In an air actuator this upright pinion turns 90 degrees and drives a valve below it. Heights are from the cylinder's axis. Two racks of module 2, 28 mm wide, run 18 mm either side of the centre at height 0. The housing takes the pinion from below through a 42 mm bore; bushes of 38 mm bore at -47 to -42.5 mm and of 16 mm bore at 43.5 to 49.5 mm carry it. Just under the upper bush, at 40.2 to 43.5 mm, an O-ring in the housing seals on the 16 mm shaft. A clip on washers, whose top lies at 51.5 mm, keeps the pinion from dropping. The valve's drive is a 17 mm square from -48 to -32.5 mm. A stop cam 7.7 mm thick sits at 29 mm on a square of 17 mm and is pushed sideways with up to 8.2 kN. The top ends at 70 mm with a 4 × 4 mm slot, to VDI/VDE 3845. A pointer slips over two flats 12 mm apart at the top and snaps into a groove at 55.5 to 58 mm. Torque is 95 Nm at 6 bar of air and 127 Nm at 8. Air must not leak out at either end. 3,000 a year.

I turn it in one piece from 42CrMo4 bar, hardened and tempered, and hob the teeth. Eighteen teeth of module 2 give the 18 mm pitch radius. They are 32 mm wide, 2 mm more than the racks on each side.

Teeth (40 mm) and lower collar (41.8 mm) must pass the 42 mm bore. Between collar and teeth the shaft is relieved to 30 mm, under the 31 mm tooth root, so the hob runs out freely.

The valve's square enters a 17 mm socket, 16 mm deep. Where socket and relief overlap, the wall is 3 mm at the corners; as a 30/24 mm tube it sees 127,000 / 3,130 = 41 MPa.

The cam sits on a rounded square of 16.95 mm. Above it a 16 mm neck runs in the upper O-ring and bush, with two grooves, one for the clip and one for the pointer's hooks, then two flats 12 mm apart and the slot. A groove in the collar holds the lower O-ring.

CAD program (build123d, mm):

```python
"""Pinion."""

from collections import namedtuple
from math import acos, ceil, cos, pi, radians, sin, tan
from build123d import *

UP = (0, 0, 1)
SIDES = (-1, 1)
FOOT = (Align.CENTER, Align.CENTER, Align.MIN)
CUT = Mode.SUBTRACT
Holes = namedtuple("Holes", "kind d depth way places")  # kind: drill, flat, ream, bore, tap, port (tapped, with a flat floor), or lead (the cone that leads a seal into a bore)
G18, G14, GLAND = 9.73, 13.16, 20
PITCH = {3: 0.5, 4: 0.7, 5: 0.8, 6: 1, 8: 1.25, G18: 0.907, G14: 1.337, GLAND: 1.5}
PLAY = 0.05
LEAD_SLOPE = tan(radians(30))
RECESS_H = 3
DRIVE_SQUARE = 17
SOCKET_DEPTH = 16
BARREL_H = 50
MODULE, PINION_TEETH, PINION_W, BACKLASH = 2, 18, 32, 0.15  # 95 Nm at 6 bar before friction
PINION_D = MODULE * (PINION_TEETH + 2)
LOW_BORE = 42
PINION_NECK = 16
PINION_TOP = BARREL_H + 20
SLOT = 4
HEAD_FLATS = 12
HEAD_H = 10
CAM_Z = 29
CAM_T = 7.7
CAM_R = 20
CAM_SQUARE = 17
CAM_CORNER = 4
WEB_TOP = BARREL_H - 0.5
PINION_STEPS = [RECESS_H - BARREL_H, (LOW_BORE - 4 - PLAY, -42.1), (LOW_BORE - 0.2, -30), (PINION_D, PINION_W / 2), (26, CAM_Z), (22, CAM_Z + CAM_T - 0.5), (PINION_NECK - PLAY, PINION_TOP)]
PINION_GROOVES = [(LOW_BORE - 3.5, -40.9, 2.5), (30, -36, 36 - PINION_W / 2), (12, WEB_TOP + 2, 1.35), (PINION_NECK - 1.2, WEB_TOP + 6, 2.5)]
PINION_HOLES = [Holes("drill", DRIVE_SQUARE + 0.5, SOCKET_DEPTH + 3, UP, [(0, 0, PINION_STEPS[0])])]


def block(size, *places, mode=Mode.ADD):
    with Locations(*places):
        Box(*size, align=FOOT, mode=mode)


def pilot(h):
    """Diameter and depth of the drill that makes or prepares a hole."""
    if h.kind in ("tap", "port"):
        return round(h.d - PITCH[h.d] + 0.01, 1), h.depth + 1.6 * PITCH[h.d]
    return {"ream": (ceil(2 * h.d - 1) / 2 if h.d > 13 else round(h.d - 0.2, 1), h.depth + 0.6), "bore": (ceil(2 * h.d - 1) / 2, h.depth)}.get(h.kind, (h.d, h.depth))


def drill(table):
    for h in table:
        d, depth = pilot(h)
        point = d / 2 / tan(radians(59)) if h.kind in ("drill", "ream", "tap") else 0
        side = [(d / 2 + depth * LEAD_SLOPE, 0)] if h.kind == "lead" else [(h.d / 2, 0), (h.d / 2, h.depth), (d / 2, h.depth)]
        tool = spun(dict.fromkeys([(0, 0), *side, (d / 2, depth), (0, depth + point)]))
        with Locations(*[Plane(p, z_dir=h.way) for p in h.places]):
            add(tool, mode=CUT)


def rounded(points):
    """A polygon; a third number rounds that corner."""
    with BuildSketch() as sketch:
        with BuildLine():
            Polyline([p[:2] for p in points], close=True)
        make_face()
        for p in points:
            if p[2:]:
                fillet(sketch.vertices().sort_by_distance((*p[:2], 0))[0], p[2])
    return sketch.sketch


def spun(points):
    with BuildPart() as part:
        with BuildSketch(Plane.XZ):
            add(rounded(points))
        revolve()
    return part.part


def contour(steps, edge=0.4):
    """Radius and height along a shaft, from its start and the diameter and end of each step; outer corners are chamfered."""
    points, z, sizes = [], steps[0], [0, *(d for d, _ in steps[1:]), 0]
    for (d, end), before, after in zip(steps[1:], sizes, sizes[2:]):
        points += [(d / 2 - edge, z), (d / 2, z + edge)] if d > before else [(d / 2, z)]
        points += [(d / 2, end - edge), (d / 2 - edge, end)] if d > after else [(d / 2, end)]
        z = end
    return [(0, steps[0]), *points, (0, z)]


def groove(grooves):
    for root, z, width in grooves:
        add(ring(root, root + 12, width, z), mode=CUT)


def ring(bore, outside, height, z=0):
    return spun([(bore / 2, z), (outside / 2, z), (outside / 2, z + height), (bore / 2, z + height)])


def polar(r, angle):
    return Vector(r * cos(angle), r * sin(angle))


def gear(module, teeth):
    """Involute teeth of 20 degrees, the first on the x axis."""
    pitch, angle = module * teeth / 2, radians(20)
    base, root, tip = pitch * cos(angle), pitch - 1.25 * module, pitch + module
    half = (module * pi / 2 - BACKLASH) / (2 * pitch) + tan(angle) - angle
    flank = [(r, half - tan(acos(base / r)) + acos(base / r)) for r in (base + (tip - base) * (k / 4) ** 1.5 for k in range(5))]
    with BuildSketch() as sketch:
        with BuildLine():
            for a in (2 * pi * k / teeth for k in range(teeth)):
                rise, fall = (Spline([polar(r, a + s * t) for r, t in flank]) for s in SIDES)
                ThreePointArc(rise @ 1, polar(tip, a), fall @ 1)
                Polyline(fall @ 0, polar(root, a + half), polar(root, a + 2 * pi / teeth - half), polar(base, a + 2 * pi / teeth - half))
        make_face()
    return sketch.face()


def flats(across, z, count=4, start=0):
    """Flats on a shaft's end, from z up."""
    with Locations((0, 0, z)), PolarLocations(across / 2 + 10, count, start):
        Box(20, 40, 40, align=FOOT, mode=CUT)


with BuildPart() as part:
    add(spun(contour(PINION_STEPS)))
    with BuildSketch():
        Circle(PINION_D)
        add(gear(MODULE, PINION_TEETH), mode=CUT)
    extrude(amount=PINION_W / 2, both=True, mode=CUT)
    groove(PINION_GROOVES)
    with BuildSketch(Plane.XY.offset(CAM_Z)):
        Circle(CAM_R)
        RectangleRounded(CAM_SQUARE - PLAY, CAM_SQUARE - PLAY, CAM_CORNER, mode=CUT)
    extrude(amount=CAM_T, mode=CUT)
    flats(HEAD_FLATS, PINION_TOP - HEAD_H, 2, 90)
    block((PINION_NECK, SLOT, SLOT), (0, 0, PINION_TOP - SLOT), mode=CUT)
    block((DRIVE_SQUARE, DRIVE_SQUARE, SOCKET_DEPTH), (0, 0, PINION_STEPS[0]), mode=CUT)
    drill(PINION_HOLES)

result = part.part
```
